This is the rear half of a toy robot's left arm, elbow fixed. Take the wrist face as zero, with heights up the forearm and depths from the seam.

The front half has 4.8 mm bosses with 1.8 mm holes at heights 13 (centre) and 43 (1 mm outward), which end 1 mm in front of the seam. Tapping screws of 2.3 x 8 mm, with 4.4 mm heads, join the halves. The hand turns on an 8 mm neck with an 11 mm head from 2.75 to 4.2 mm up. Above it, at 5.6, a 5 x 1.5 mm O-ring on a 5.1 mm spigot must be squeezed by a fifth to hold the pose. At the top the arm enters a 20.8 mm round opening of the shoulder, centred 1 mm inward. Inside, a 4.8 mm boss crosses the arm, tilted 18° up toward the rear; it passes 2.2 mm outward, 5 mm behind the seam and 76.7 mm up. The arm hangs on it. A 70 N pull on the hand is shared by both halves. 100,000 a year.

Pull on the hand runs from the wrist's head to the shoulder's boss, so those two ends shape the part; between them is a forearm shell in ABS, 1.8 mm thick.

At the wrist a wall 2.4 mm thick closes round the neck with an 8.2 mm hole. The hand's head bears on it over about 21 mm² in this half, so 35 N gives 1.7 MPa. A rib above has a 7.5 mm seat round the O-ring, which leaves 1.2 mm for its 1.5 mm cord.

The upper arm is 20.6 mm round to fill the shoulder's opening. From it a 12 mm tongue runs on to 81 mm. Its hole for the boss is 5.3 mm wide but 6.5 mm high, because the boss crosses at 18° and climbs as it passes through the wall.

Two screws enter from behind, through bosses that plug over those of the front half. The forearm also has a raised guard and a sunk elbow panel.

CAD program (CadQuery, mm):

```python
"""Left arm back."""

import math
import cadquery as cq

WALL = 1.8
DRAFT = 1.5
RIB_DRAFT = 0.6
FIT = 0.1  # gap round a piece that is trapped
PLAY = 0.2  # on the diameter of a moulded pivot
CLEAR_D = 2.6
BOSS_D = 4.8
WELL_D = 4.8
WELL_BOSS_D = 7.2
SEAT = 1.6  # plastic under a screw's head
SOCKET = 0.8  # a boss plugs this far into its mate
PAD_SCREWS = [(59.6, 200.8), (73.2, 198)]
ELBOW = (60, 0, 190)
ARM_SPLAY, ARM_BEND, ARM_L = 14, 18, 64
FOREARM = [(-0.5, -10.6, 10.6, 10.4, 10.8, 2.2, 2.2), (12, -15, 15, 13.8, 15.6, 2.2, 2.2), (27, -18, 18.4, 16, 19.6, 2.3, 2.3), (40, -18.2, 19.8, 16, 20.8, 2.35, 2.35), (50, -15.6, 18.2, 14.2, 18.4, 2.3, 2.3),
           (55.5, -11, 13.8, 10.8, 13.4, 2.2, 2.2), (57.6, -7, 7, 7, 7.6, 2, 2)]
UPPER_ARM_D, UPPER_ARM_U = 20.6, -1
TONGUE_D, TONGUE_U, TONGUE_L = 12, 2, 17  # its end inside the shoulder
GUARD = [(13, 6.5), (24, 6.5), (24, 36), (15.4, 34), (11.4, 22, 8)]
ELBOW_CAP = [(-7, 55.4), (8, 49.5), (24, 39.5), (24, 62), (-7, 62)]
ELBOW_CAP_SUNK = 0.7  # the wall steps in with it, and keeps its thickness
ARM_SCREWS = [(0, 13), (1, 43)]
WRIST_D = 8
WRIST_WALL = 2.4
WRIST_RING_Z = 5.6
O_RING, O_RING_GAP = (5, 1.5), 1.2  # friction rings of wrist and fingers, which are squeezed by a fifth
FAR = 40  # ribs and wells start here, outside the skin


def tan(degrees):
    return math.tan(math.radians(degrees))


def box(u0, u1, v0, v1, r=0):
    return [(u0, v0, r), (u1, v0, r), (u1, v1, r), (u0, v1, r)]


def lofted(wires, ruled=False):
    """A loft whose flat faces are true planes."""
    faces = []
    for face in cq.Solid.makeLoft(wires, ruled).Faces():
        if face.geomType() != "PLANE":
            normal = face.normalAt()
            heights = [edge.positionAt(t).dot(normal) for edge in face.Edges() for t in (0, 0.4, 0.8)]
            if max(heights) - min(heights) < 1e-4:
                face = cq.Face.makeFromWires(face.outerWire())
        faces.append(face)
    return cq.Workplane(obj=cq.Solid.makeSolid(cq.Shell.makeShell(faces)))


def contour(points, y, inset=0):
    """The closed outline through counterclockwise points (x, z, corner radius), drawn in by inset."""
    spots = [cq.Vector(p[0], p[1], 0) for p in points]
    corners = []
    for a, p, b, given in zip(spots[-1:] + spots[:-1], spots, spots[1:] + spots[:1], points):
        into, out = (p - a).normalized(), (b - p).normalized()
        p = p + cq.Vector(-into.y - out.y, into.x + out.x, 0) * (inset / (1 + into.dot(out)))
        if len(given) > 2 and given[2]:
            r, bend = given[2] - inset, math.acos(into.dot(out))
            leg, sag = r * math.tan(bend / 2), r / math.cos(bend / 2) - r
            corner = [p - into * leg, p + (out - into).normalized() * sag, p + out * leg]
        else:
            corner = [p]
        corners.append([cq.Vector(q.x, y, q.y) for q in corner])
    edges = []
    for corner, following in zip(corners, corners[1:] + corners[:1]):
        if len(corner) > 1:
            edges.append(cq.Edge.makeThreePointArc(*corner))
        edges.append(cq.Edge.makeLine(corner[-1], following[0]))
    return cq.Wire.assembleEdges(edges)


def pad(points, profile):
    """An outline raised along y through the steps (y, inset) of a profile."""
    return lofted([contour(points, y, inset) for y, inset in profile], True)


def turned(workplane, profile):
    """A round feature about the workplane's y axis, from its steps (h, diameter)."""
    points = [(0, profile[0][0]), *((-d / 2, h) for h, d in profile), (0, profile[-1][0])]
    return workplane.polyline(points).close().revolve(360, (0, 0, 0), (0, 1, 0))


def below(reach):
    """All that lies over the parting."""
    return cq.Workplane("XY").box(2 * reach, reach, 2 * reach).translate((0, -reach / 2, 0))


def arch(v, u0, u1, high, n0, n1, slope, base):
    """Half a section from u0 over its crown to u1. n: 2 is an ellipse, 6 nearly square; slope is the draft."""
    mid, half = (u0 + u1) / 2, (u1 - u0) / 2
    lean, fine = min(slope * abs(high - base), 0.6 * half), []
    for k in range(201):
        t, n = k * math.pi / 200, n0 if k < 100 else n1
        rise = abs(math.sin(t)) ** (2 / n) if 0 < k < 200 else 0
        x = mid - (half - lean * rise) * math.copysign(abs(math.cos(t)) ** (2 / n), math.cos(t))
        fine.append(cq.Vector(x, base + (high - base) * rise, v))
    run = [0]
    for a, b in zip(fine, fine[1:]):
        run.append(run[-1] + (b - a).Length)
    points, i = [fine[0]], 0
    for k in range(1, 14):
        s = run[-1] * k / 14
        while run[i + 1] <= s:
            i += 1
        points.append(fine[i] + (fine[i + 1] - fine[i]) * ((s - run[i]) / (run[i + 1] - run[i])))
    points.append(fine[-1])
    ways = [cq.Vector(lean, way * (high - base), 0).normalized() * (run[-1] / 14) for way in (1, -1)]
    crown = cq.Edge.makeSpline(points, tangents=ways, parameters=[float(k) for k in range(15)], scale=False)
    return cq.Wire.assembleEdges([crown, cq.Edge.makeLine(points[-1], points[0])])


def resampled(rows, count):
    """Rows at even steps, on curves that pass through the given ones without overshooting."""
    steps = [math.hypot(b[0] - a[0], max(abs(q - p) for p, q in zip(a[1:4], b[1:4]))) for a, b in zip(rows, rows[1:])]
    rates = [[(q - p) / h for p, q in zip(a, b)] for a, b, h in zip(rows, rows[1:], steps)]
    slopes = [rates[0], *([2 * p * q / (p + q) if p * q > 0 else 0 for p, q in zip(a, b)] for a, b in zip(rates, rates[1:])), rates[-1]]
    out = []
    for i in range(count):
        s, k = i * sum(steps) / (count - 1), 0
        while k < len(steps) - 1 and s > steps[k]:
            s, k = s - steps[k], k + 1
        t, h = s / steps[k], steps[k]
        out.append([(1 + 2 * t) * (1 - t) ** 2 * a + t * (1 - t) ** 2 * h * p + t * t * (3 - 2 * t) * b + t * t * (t - 1) * h * q
                    for a, b, p, q in zip(rows[k], rows[k + 1], slopes[k], slopes[k + 1])])
    return out


def half_body(rows, inset=0, past=0, count=16):
    """The back of a smooth body through rows (v, u0, u1, height in front, height at the back, n0, n1).
    With inset its surface lies that far in; past carries it over the parting."""
    rows = resampled([(r[0], r[1], r[2], *r[4:]) for r in rows], count)
    wires = []
    for k, (v, u0, u1, high, n0, n1) in enumerate(rows):
        a, b = rows[max(k - 1, 0)], rows[min(k + 1, count - 1)]
        lean = [math.atan2(q - p, b[0] - a[0]) for p, q in ((b[1], a[1]), (a[2], b[2]), (a[3], b[3]))]
        mean = sum(lean) / 3
        shift = inset * math.sin(mean)
        drawn = [(inset - shift * math.sin(t)) / math.cos(t) for t in lean]
        steep = min(1 / math.cos(max(abs(lean[0]), abs(lean[1]))), 4)
        wires.append(arch(v + shift, u0 + drawn[0], u1 - drawn[1], high - drawn[2], n0, n1, tan(DRAFT) * steep, -past))
    return lofted(wires)


def arm_form(inset=0):
    """Forearm, upper arm and the tongue that the shoulder's boss runs through."""
    past, base = 0.5 * bool(inset), WRIST_WALL * bool(inset)
    above_wrist = (
        cq.Workplane("YZ")
        .polyline([(-1, base), (30, base + 30 * tan(RIB_DRAFT)), (30, 80), (-1, 80)])
        .close()
        .extrude(30, both=True)
    )
    grow = 0.2 + inset
    cap = pad(ELBOW_CAP, [(24, -grow), (-1, 25 * tan(RIB_DRAFT) - grow)])
    cap = cap.cut(half_body(FOREARM, inset + ELBOW_CAP_SUNK, 2))
    forearm = half_body(FOREARM, inset, past).intersect(above_wrist).cut(cap)

    d, top = UPPER_ARM_D - 2 * inset, ARM_L - 1.6 * inset
    upper = turned(cq.Workplane("YZ", origin=(UPPER_ARM_U, 0, 0)), [(46, d), (top + 3.4, d), (top + 5, 6)])
    d, top = TONGUE_D - 2 * inset, ARM_L + TONGUE_L - inset
    tongue = turned(cq.Workplane("YZ", origin=(TONGUE_U, 0, 0)), [(ARM_L, d), (top - 0.3, d), (top, 2)])
    return forearm.union(upper.union(tongue))


def pad_screw_spot():
    """Where the shoulder's screw boss runs through the wall of the tongue, in the arm's own frame."""
    place = (
        cq.Location(ELBOW)
        * cq.Location((0, 0, 0), (0, 1, 0), -ARM_SPLAY)
        * cq.Location((0, 0, 0), (1, 0, 0), -ARM_BEND)
        * cq.Location((0, 0, -ARM_L))
    )
    x, z = PAD_SCREWS[0]
    spot, ahead = (cq.Vector(*(place.inverse * cq.Location((x, y, z))).toTuple()[0]) for y in (0, 1))
    way = ahead - spot
    return spot + way * ((TONGUE_D / 2 - 1 - spot.y) / way.y)


def make_left_arm_back():
    guard = half_body(FOREARM, -0.8).intersect(pad(GUARD, [(0, 0), (22, 22 * tan(RIB_DRAFT))]))
    skin = arm_form().union(guard)

    # the room and all that lies over the parting, less the ribs and bosses
    air = arm_form(WALL).union(below(400))
    meet = -1
    tip, seat = meet - SOCKET, meet + SEAT
    for x, z in ARM_SCREWS:
        boss = [(FAR, WELL_BOSS_D + 2 * (FAR - tip) * tan(RIB_DRAFT)), (tip, WELL_BOSS_D)]
        air = air.cut(turned(cq.Workplane("XY", origin=(x, 0, z)), boss))
    wrist_rib = box(-16, 16, WRIST_RING_Z - 0.8, WRIST_RING_Z + 0.8)
    air = air.cut(pad(wrist_rib, [(FAR, -FAR * tan(RIB_DRAFT)), (0, 0)]))
    piece = skin.union(below(300)).cut(air)

    # wrist bearing and the room of its friction ring
    ring_d = O_RING[0] + FIT + 2 * O_RING_GAP
    piece = piece.cut(turned(cq.Workplane("YZ"), [(-1, WRIST_D + PLAY), (WRIST_WALL + 1, WRIST_D + PLAY)]))
    piece = piece.cut(turned(cq.Workplane("YZ"), [(WRIST_RING_Z - 1.2, ring_d), (WRIST_RING_Z + 1.2, ring_d)]))

    # the way in for each screw's head, the clear hole under it, and the socket for the mating boss
    for x, z in ARM_SCREWS:
        well = [
            (FAR, WELL_D + 2 * (FAR - seat) * tan(RIB_DRAFT)),
            (seat, WELL_D),
            (seat, CLEAR_D),
            (meet, CLEAR_D),
            (meet, BOSS_D + PLAY),
            (tip - 0.3, BOSS_D + PLAY),
        ]
        piece = piece.cut(turned(cq.Workplane("XY", origin=(x, 0, z)), well))

    # window for the shoulder's boss
    spot, floor = pad_screw_spot(), 2
    window = box(spot.x - 2.65, spot.x + 2.65, spot.z - 3.25, spot.z + 3.25, 2.6)
    return piece.cut(pad(window, [(FAR, -(FAR - floor) * tan(RIB_DRAFT)), (floor, 0)]))


result = make_left_arm_back()
```
